Datum: floor under a robot's centre; x forward, y left, z up.

- Covers the step from the wide base to the narrower tower, and keeps spills out.
- Tower covers above: x −290 to 279, y ±170, up to 4 mm thick. Their lower edge is at z 386, and falls 36° rearward from x −107.
- Base side panels below: upper edge at z 294.6, likewise falling 36° behind x −105; in front it rounds down at radius 110.6 about x 68, z 184. The panels are 414 mm apart outside. From x −262 back a bumper takes their place, out to x −320; its top edge falls likewise, to z 140 at the rear.
- A scanner looks out ahead, below z 266. The battery leaves behind, below z 203, within y ±120.
- Holds a 16 mm lamp in front at z 343, and two 16 mm sensors behind at y ±133, z 175.
- Two 8 mm hexagon spacers pass at the rear, y ±60, z 335.
- A chassis plate inside, top at z 271, carries it.
- Knocks, disinfectant, UV-C light from lamps on the tower above. 200 a year.

This is a closed ring whose ledge turns inward and also slopes, so it cannot be bent from flat sheet. I vacuum-form it from 8 mm ABS in a hollow tool, with 1.1° of draft on the walls. The tool's mouth is about 0.24 m², and the face that the sheet must cover, with the top that is cut out later, about 0.70 m². So the wall thins to 8 × 0.24 / 0.70 = 2.7 mm on average, near the 3 mm drawn; a plug pushes the sheet in first, to spare the upstand's corners.

The outer wall is 608 × 392 mm at the front crease and stays inside the side panels. A bevel, 13 mm in and 32 mm down, leads up to the ledge, which follows the tower covers' edge. From the ledge an upstand rises to z 402, behind those covers. In front it stands 16 mm above the ledge, so liquid that runs down the tower meets a wall and drains off outside.

The lower edge is routed to the panels' line, 0.4 mm from the panels and 3.5 mm above the bumper, and cut away for scanner and battery. Liquid from the sloping ledge runs down to the gap above the bumper and can get in there, so the collar as drawn does not keep all spills out. A strip of soft closed-cell EPDM foam, 5 mm thick, must be stuck along the bumper's top edge, where the collar squeezes it as it is screwed down. Lamp and sensors get 16.2 mm holes, drilled in a jig. The spacers pass the upstand through 14 mm holes, so the collar carries none of their load. Four tapped aluminium blocks, 30 × 20 × 10 mm, are bonded inside the collar; they stand on the chassis plate, and M4 screws hold them from below.

Bare ABS yellows and turns brittle under UV-C, and the collar as drawn has no coat. Before it is made, an opaque two-pack polyurethane paint, about 0.05 mm thick, must be added on its outside.

The model, in FreeCAD:

```python
"""Collar."""

import math
import FreeCAD as App
import Part
from FreeCAD import Vector

WALL = 3  # ABS, after forming
DRAFT = 1.1
SLOT_ROOF = 266
COLLAR = (-310, 298, 196, 50)  # at the front crease
LEDGE, LEDGE_KNEE, LEDGE_BLEND, FALL = 386, -107, 130, 36
COLLAR_BEVEL = (13, 32)  # in, down
SPIGOT, SPIGOT_TOP = (-283.5, 272, 162.5, 50), 402  # stands inside the tower's skins
BEACON_Z = 343
DISC_X, DISC_Z = 68, 184
FAIRING_R, FAIRING_KNEE, FAIRING_BLEND = 109, -105, 90
BAY_LOW = 100
BAY_KNEE = 140
BAY_TOP = 203
BAY_HALF = (120, 112)
SONARS, SENSOR_HOLE = [(y, 175) for y in (-133, 133)], 16.2  # in the collar's rear wall
FALL_RATE = math.tan(math.radians(FALL))
RAIL_BOLTS = (-60, 60)
FOOT_BOLT_Z = 335


def side(y):
    """Points in x and z."""
    return lambda x, z: Vector(x, y, z)


def across(x):
    """Points in y and z."""
    return lambda y, z: Vector(x, y, z)


def drum(sizes, z, inset, height, taper=0):
    """A block with round corners; its walls lean in by the taper."""
    rear, front, half, radius = sizes
    x0, x1, y1 = rear + radius, front - radius, half - radius  # the corners' centres
    low = radius - inset
    high = low - height * math.tan(math.radians(taper))
    top = z + height

    def face(on, points):
        return Part.Face(Part.makePolygon([on(*p) for p in points + points[:1]]))

    long = face(across(x0), [(-y1 - low, z), (y1 + low, z), (y1 + high, top), (-y1 - high, top)])
    wide = face(side(-y1), [(x0 - low, z), (x0 - high, top), (x1 + high, top), (x1 + low, z)])
    corner = face(side(0), [(0, z), (0, top), (high, top), (low, z)]).revolve(Vector(0, 0, 0), Vector(0, 0, 1), 90)
    parts = [wide.extrude(Vector(0, 2 * y1, 0))]
    for x, y, turn in ((x1, y1, 0), (x0, y1, 90), (x0, -y1, 180), (x1, -y1, 270)):
        parts.append(corner.rotated(Vector(0, 0, 0), Vector(0, 0, 1), turn).translated(Vector(x, y, 0)))
    return long.extrude(Vector(x1 - x0, 0, 0)).multiFuse(parts).removeSplitter()


def outline_of(on, corners):
    """A polygon; a corner's third number is its radius."""
    points = [on(*c[:2]) for c in corners]
    bends = []
    for k, corner in enumerate(corners):
        here = points[k]
        if len(corner) == 2:
            bends.append((here, None, here))
            continue
        radius = corner[2]
        back = (points[k - 1] - here).normalize()
        ahead = (points[(k + 1) % len(points)] - here).normalize()
        half = back.getAngle(ahead) / 2
        reach = radius / math.tan(half)
        middle = here + (back + ahead).normalize() * (radius / math.sin(half) - radius)
        bends.append((here + back * reach, middle, here + ahead * reach))
    edges = []
    for k, (start, middle, end) in enumerate(bends):
        last = bends[k - 1][2]
        if (start - last).Length > 1e-6:
            edges.append(Part.LineSegment(last, start).toShape())
        if middle is not None:
            edges.append(Part.Arc(start, middle, end).toShape())
    return Part.Face(Part.Wire(edges))


def holes(d, at, x, reach=12):
    """Holes along x."""
    return [Part.makeCylinder(d / 2, 2 * reach, Vector(x - reach, y, z), Vector(1, 0, 0)) for y, z in at]


def ledge_at(x):
    return LEDGE + FALL_RATE * (x - LEDGE_KNEE)


def lean(height):
    return height * math.tan(math.radians(DRAFT))


def bay_line(on):
    """The battery's way out, seen from behind."""
    half = [(BAY_HALF[0], BAY_LOW, 4), (BAY_HALF[0], BAY_KNEE), (BAY_HALF[1], BAY_TOP, 10)]
    return outline_of(on, half + [(-c[0], *c[1:]) for c in reversed(half)])


def ledge_line(lift=0, grow=0):
    """All that lies under the collar's ledge, seen from the side."""
    top = LEDGE + lift + grow
    knee = LEDGE_KNEE - grow * math.tan(math.radians(FALL / 2))
    rear = ledge_at(-400) + lift + grow / math.cos(math.radians(FALL))
    corners = [(400, top), (knee, top, LEDGE_BLEND + grow), (-400, rear), (-400, 50), (400, 50)]
    return outline_of(side(-250), corners).extrude(Vector(0, 500, 0))


def rim(faces):
    """The edges that only one of the faces has."""
    edges = [edge for face in faces for edge in face.Edges]
    return [edge for edge in edges if sum(edge.isSame(other) for other in edges) == 1]


def collar_edge(inset, lift, taper=0):
    """A closed line round the collar that follows the ledge's fall."""
    under = drum(COLLAR, 100, inset, 350, taper).common(ledge_line(lift))
    top = [face for face in under.Faces if face.BoundBox.ZMin > 110]  # the walls start at 100
    return Part.Wire(Part.sortEdges(rim(top))[0])


def collar_body(wall=0, past=0):
    inward, down = COLLAR_BEVEL
    flare, low, shift = lean(LEDGE - down - 100), 120 - past, 1.18 * wall
    lines = [
        collar_edge(shift - flare - inward / 4, -1.25 * down, DRAFT),
        collar_edge(shift + 1.25 * inward, down / 4),
        collar_edge(-30, down / 4),
        collar_edge(-30, -1.25 * down),
    ]
    skin = Part.makeCompound([face for k in range(4) for face in Part.makeLoft([lines[k - 1], lines[k]], False, True).Faces])
    skin.sewShape()
    bevel = Part.makeSolid(skin.Shells[0])

    body = drum(COLLAR, low, wall - lean(LEDGE - down - low), 350, DRAFT)
    body = body.common(ledge_line(grow=-wall)).cut(bevel)
    body = body.fuse(drum(SPIGOT, 220, wall - lean(SPIGOT_TOP - 220), SPIGOT_TOP + 10 + past - 220, DRAFT))
    # round the spigot's foot, where its walls meet the ledge
    upright = [face for face in body.Faces if face.BoundBox.ZMax > SPIGOT_TOP + 5 and face.BoundBox.ZMin < SPIGOT_TOP]
    return body.makeFillet(3 + wall, [edge for edge in rim(upright) if edge.BoundBox.ZMax < SPIGOT_TOP])


def fairing_line(y, grow=0):
    """The side panels' line, 1.6 mm inside their upper edge, seen from the side."""
    radius = FAIRING_R + grow
    top, low, front = DISC_Z + radius, DISC_Z - radius, DISC_X + radius
    knee = FAIRING_KNEE - grow * math.tan(math.radians(FALL / 2))
    corners = [
        (-340, low),
        (front, low, radius),
        (front, top, radius),
        (knee, top, FAIRING_BLEND + grow),
        (-340, top + FALL_RATE * (-340 - knee)),
    ]
    return outline_of(side(y), corners)


collar = collar_body().cut(collar_body(WALL, 1))
collar = collar.cut(Part.makeBox(800, 500, 100, Vector(-400, -250, SPIGOT_TOP)))
collar = collar.cut(fairing_line(-250, 2).extrude(Vector(0, 500, 0)))
collar = collar.cut(Part.makeBox(330, 500, SLOT_ROOF - 100, Vector(0, -250, 100)))
collar = collar.cut(Part.makeBox(800, 500, 70, Vector(-400, -250, 65)))
collar = collar.cut(bay_line(across(COLLAR[0] - 12)).extrude(Vector(24, 0, 0)))
drills = holes(SENSOR_HOLE, [(0, BEACON_Z)], COLLAR[1])
drills += holes(SENSOR_HOLE, SONARS, COLLAR[0])
drills += holes(14, [(y, FOOT_BOLT_Z) for y in RAIL_BOLTS], SPIGOT[0])
for drill in drills:
    collar = collar.cut(drill)

result = collar
Part.show(result)
```
